Left half of a toy dinosaur's tail, 300,000 a year. It closes on a right half at the body's middle plane, and the pair plugs on the back of the gearbox.

The tail is also the counterweight: 10 g of head and panel hang out in front, so the closed pair should weigh 10 g or more. The legs swing outside 15 mm from the middle plane, so stay within that. Their feet reach in under the tail and rise to 9 mm below the datum, so stay above that too.

Datum is the lower rear corner of the gearbox; its back wall rises from there at 48° to the floor, 27 mm long. Two spring forks stand square on the wall, 6 and 19.2 mm up it. Each has two lugs 1.1 mm thick and 5.6 mm long, reaching 1.6 mm to this side of the middle plane. They close on a bar 3.2 mm wide and catch behind it 4.2 mm from the wall with 0.2 mm barbs. The right half has sockets for 1.8 mm pins at (12.7, 0), (24.7, 9.5) and (43.7, 5.6), x rearward, y up. Children plug and pull it by hand.

The weight decides this shape. A normal toy wall of 1.2 mm would make the tail too light, so the walls grow from 1.8 mm near the root to 3 mm toward the tip, where the extra material has the longest lever, and the last few millimetres are solid. I estimate 11 g for the pair. The price is slower cooling and some risk of sink marks.

It is ABS, moulded as an open half shell and cored from the middle plane. The wall round the scoop widens by 1° toward the flank, from 13.2 mm across at its inner end to about 13.5 mm, so that the core comes free; if it narrowed that way, it would hold the core with an undercut of 0.13 mm a side. This half is 13 mm wide at most, 2 mm inside the legs. Its lowest point, the crest under the belly, hangs 8.4 mm below the datum, 0.6 mm above the highest reach of the feet.

The root wall is 2.4 mm thick. Behind it stand two bars, 3.2 mm wide, which end 4.2 mm from the face, where the barbs catch. On either side of each bar is a window 1.5 mm wide, so that a 1.1 mm lug has room to spring past its barb.

Three pins, 1.8 mm thick and 2.8 mm long, press into the right half. The flank carries a round scoop, a shallow groove and two dimples; the edges have small crests.

The model, in CadQuery:

```python
"""Tail left.

x runs rearward, y up and z outward to the left, from the floor under the gearbox's output shaft.
The brief's datum, the gearbox's lower rear corner, is TAIL_ROOT, at (5.3, 24).
"""

import math
import cadquery as cq


def polar(length, angle, start=(0, 0)):
    return start[0] + length * math.cos(math.radians(angle)), start[1] + length * math.sin(math.radians(angle))


def bearing(a, b):
    return math.degrees(math.atan2(b[1] - a[1], b[0] - a[0]))


def turned(point, angle, origin=(0, 0)):
    return polar(math.hypot(*point), bearing((0, 0), point) + angle, origin)


WALL = 1.2
DRAFT = 1
SEAT_DRAFT = 0.7
PLAY = 0.2  # running fits, on the diameter and at the ends
SLIP = 0.06  # sliding seats, on the diameter
LEAD_IN = 0.3
PEG_D, PEG_L, PEG_BOSS_D = 1.8, 2.8, 4
TILT = -38  # the gearbox stands nose up
REAR_CORNER = (10.3, -4.6)
REAR_LEAN = 86
FORK_PLACES, LUG_T, LUG_L, LUG_HALF = (6, 19.2), 1.1, 5.6, 1.6  # two forks, each of two lugs, grip two bars in the tail's root
TAIL_BAR_W = 3.2
TAIL_BAR_DEPTH = 4.2
LUG_BARB = 0.2
THROW = 4.2
CRANK_ANGLE = -80
SOLE = 26.6
FOOT_T = 3.2
OUTPUT = (0, FOOT_T + SOLE - polar(THROW, CRANK_ANGLE)[1])
TAIL_STATIONS = [((22, 47.2), (3, 24.8), 12.4), ((28, 43.4), (11, 19), 13), ((33.5, 39.7), (22, 16.5), 12.7), ((40, 36.6), (36.5, 17.2), 11.6),
                 ((47, 36.8), (49, 21.6), 9.6), ((55, 38.8), (59, 28.4), 7.2), ((62, 41.2), (65, 35.4), 4.9), ((66.6, 43.2), (68.4, 40.8), 3.2)]
TAIL_ROOT, TAIL_ROOT_ANGLE = turned(REAR_CORNER, TILT, OUTPUT), REAR_LEAN + TILT
TAIL_WALLS = (1.8, 1.9, 2.2, 2.7, 3, 3, 2.1)  # at the stations; the tail is the head's counterweight, and keeps the weight behind the toes
TAIL_ROOT_WALL, TAIL_ROOT_L, TAIL_TIP, TAIL_TIP_ROUND, TAIL_CLEAR = 2.4, 27.8, (66.8, 41.7), 0.5, 16
SCOOP_AT, SCOOP_D, SCOOP_Z, SCOOP_BEVEL_Z = (17.6, 36.4), 9.6, 5, 11.6
SEAM_LINE, SEAM_W, SEAM_DEPTH = [(39.6, 39, 0), (40.4, 31.4, 2), (39.7, 25.3, 2), (34.4, 15, 0)], 0.7, 0.3
DIMPLES, DIMPLE_D = [((26.8, 41.2), 12), ((12.4, 27.6), 12)], 1.2  # place and floor
CRESTS, CREST_L, CREST_H, CREST_Z = [((46.4, 36.8), 8), ((29, 16.5), 2)], 5, 1.8, (1, 2.6)  # place and lean, on the back and under the belly
TAIL_PEGS = [(18, 24), (30, 33.5), (49, 29.6)]


def loop(points, rounds):
    """A closed wire through points in space, each corner rounded over its length."""
    points, count, sides = [cq.Vector(*p) for p in points], len(points), []
    for k in range(count):
        way, first, last = points[(k + 1) % count] - points[k], rounds[k], rounds[(k + 1) % count]
        share = 1 / max(way.Length, (first + last) / 0.95)
        sides.append((points[k] + way * (first * share), points[k] + way * (1 - last * share)))
    edges = []
    for k in range(count):
        if rounds[k]:
            edges.append(cq.Edge.makeBezier([sides[k - 1][1], points[k], sides[k][0]]))
        edges.append(cq.Edge.makeLine(*sides[k]))
    return cq.Wire.assembleEdges(edges)


def inset(points, distance):
    """A polygon's points moved inward, so that each side moves by the distance."""
    area = sum(a[0] * b[1] - a[1] * b[0] for a, b in zip(points, points[1:] + points[:1]))
    moved = []
    for before, at, after in zip(points[-1:] + points[:-1], points, points[1:] + points[:1]):
        turn = (bearing(at, after) - bearing(before, at) + 180) % 360 - 180
        moved.append((*polar(math.copysign(1, area) * distance / math.cos(math.radians(turn / 2)), bearing(before, at) + turn / 2 + 90, at), *at[2:]))
    return moved


def outline(points, z):
    """A wire at height z from points (x, y) or (x, y, length of the rounding)."""
    return loop([(p[0], p[1], z) for p in points], [p[2] if len(p) > 2 else 0 for p in points])


def slab(points, z0, z1, draft=DRAFT):
    """An outline drawn from z0 to z1, narrowing by the draft."""
    narrow = inset(points, abs(z1 - z0) * math.tan(math.radians(draft)))
    return cq.Solid.makeLoft([outline(points, z0), outline(narrow, z1)], True)


def oblong(at, length, width, angle=0, rounding=0):
    return [(*turned((i * length / 2, j * width / 2), angle, at), rounding) for i, j in ((-1, -1), (1, -1), (1, 1), (-1, 1))]


def pillar(at, d, z0, z1, draft=DRAFT):
    """A round feature of diameter d at z0, narrowing toward z1 by the draft."""
    base, way, height = cq.Vector(*at, z0), cq.Vector(0, 0, z1 - z0), abs(z1 - z0)
    if not draft:
        return cq.Solid.makeCylinder(d / 2, height, base, way)
    return cq.Solid.makeCone(d / 2, d / 2 - height * math.tan(math.radians(draft)), height, base, way)


def pin(at, d, root, tip):
    """A straight pin with a lead-in at its tip."""
    neck = tip - math.copysign(LEAD_IN, tip - root)
    return pillar(at, d, root, neck, 0).fuse(pillar(at, d, neck, tip, 30))


def tail_form(walls=(0,) * len(TAIL_STATIONS)):
    """Half of the tail, or with walls the room inside it: a crowned belly, a bevel, a flank and a flat back."""
    sections = []
    for (top, bottom, half), wall in zip(TAIL_STATIONS, walls):
        height, lean = math.dist(top, bottom), bearing(bottom, top)
        points = [(0, -1), (0.035 * height, 0.8 * half), (0.36 * height, half), (height - 0.035 * half, 0.96 * half), (height, -1)]
        points = [(wall, -1), *inset(points, wall)[1:-1], (height - wall, -1)]
        size = min(1.3, 0.09 * height)
        sections.append(loop([(*polar(s, lean, bottom), z) for s, z in points], (0, size, size, size, 0)))
    return cq.Solid.makeLoft(sections)


def tail_ends(root=0, top=0):
    """What lies between the root's face, the lobe above it and the tip."""
    start = polar(root, TAIL_ROOT_ANGLE - 90, TAIL_ROOT)
    lobe = polar(TAIL_ROOT_L - top, TAIL_ROOT_ANGLE, start)
    return slab([polar(-TAIL_CLEAR, TAIL_ROOT_ANGLE, start), (*lobe, WALL), polar(TAIL_CLEAR, 0, lobe), polar(5, 135, TAIL_TIP), polar(5, -45, TAIL_TIP), (TAIL_TIP[0], 0)], 0, TAIL_CLEAR)


def scoop(wall=0):
    """The scoop, or with a wall the outside of the wall round it. Both widen toward the flank, so that the mould's two sides come free."""
    return pillar(SCOOP_AT, SCOOP_D + 2 * wall, SCOOP_Z - wall, TAIL_CLEAR, -DRAFT)


def root_windows(corner, lean):
    """A window to each side of a bar, with room for a fork's lug to spring."""
    width = LUG_T + 2 * LUG_BARB
    places = [place + side * (TAIL_BAR_W + width) / 2 for place in FORK_PLACES for side in (-1, 1)]
    return [slab(oblong(polar(place, lean, corner), width, 2 * (LUG_L + LEAD_IN), lean), 0, LUG_HALF + SLIP / 2, 0) for place in places]


def root_bars(corner, lean):
    """The ribs behind a root's wall, which the forks grip."""
    middles = [polar((TAIL_BAR_DEPTH + WALL / 2) / 2, lean - 90, polar(place, lean, corner)) for place in FORK_PLACES]
    return [slab(oblong(middle, TAIL_BAR_W, TAIL_BAR_DEPTH - WALL / 2, lean), 0, TAIL_CLEAR, -SEAT_DRAFT) for middle in middles]


def tail_shell():
    band = [(x - SEAM_W / 2, y, r) for x, y, r in SEAM_LINE] + [(x + SEAM_W / 2, y, r) for x, y, r in SEAM_LINE[::-1]]
    under_seam, mid_wall = tail_form((SEAM_DEPTH,) * len(TAIL_STATIONS)), tail_form(tuple(wall / 2 for wall in TAIL_WALLS))

    shell = cq.Workplane(obj=tail_form()).intersect(tail_ends())
    shell = (
        shell.faces(cq.NearestToPointSelector((*TAIL_TIP, 1)))
        .edges()
        .filter(lambda edge: edge.Center().z > PLAY)
        .fillet(TAIL_TIP_ROUND)
    )

    shell = (
        shell.cut(slab(band, 0, TAIL_CLEAR, -SEAT_DRAFT).cut(under_seam))
        .cut(scoop())
        .cut(pillar(SCOOP_AT, SCOOP_D - 0.4, SCOOP_BEVEL_Z, TAIL_CLEAR, -40))
    )
    for at, floor in DIMPLES:
        shell = shell.cut(pillar(at, DIMPLE_D, TAIL_CLEAR, floor))

    for at, lean in CRESTS:
        shell = shell.union(slab(oblong(at, CREST_L, CREST_H, lean, 0.5), 0, CREST_Z[0]))
        shell = shell.union(slab(oblong(at, WALL, CREST_H - 0.3, lean), 0, CREST_Z[1]))

    room = tail_form(TAIL_WALLS).intersect(tail_ends(TAIL_ROOT_WALL, TAIL_ROOT_WALL + PLAY))
    shell = shell.cut(room.cut(scoop(TAIL_WALLS[0])))

    for at in TAIL_PEGS:
        shell = shell.union(pillar(at, PEG_BOSS_D - 0.3, 0, TAIL_CLEAR, -SEAT_DRAFT).intersect(mid_wall))
    for bar in root_bars(TAIL_ROOT, TAIL_ROOT_ANGLE):
        shell = shell.union(bar.intersect(mid_wall).cut(scoop(WALL / 2)))
    for window in root_windows(TAIL_ROOT, TAIL_ROOT_ANGLE):
        shell = shell.cut(window)
    return shell


half = tail_shell()
for at in TAIL_PEGS:
    half = half.union(pin(at, PEG_D, 0, -PEG_L))

result = half
```
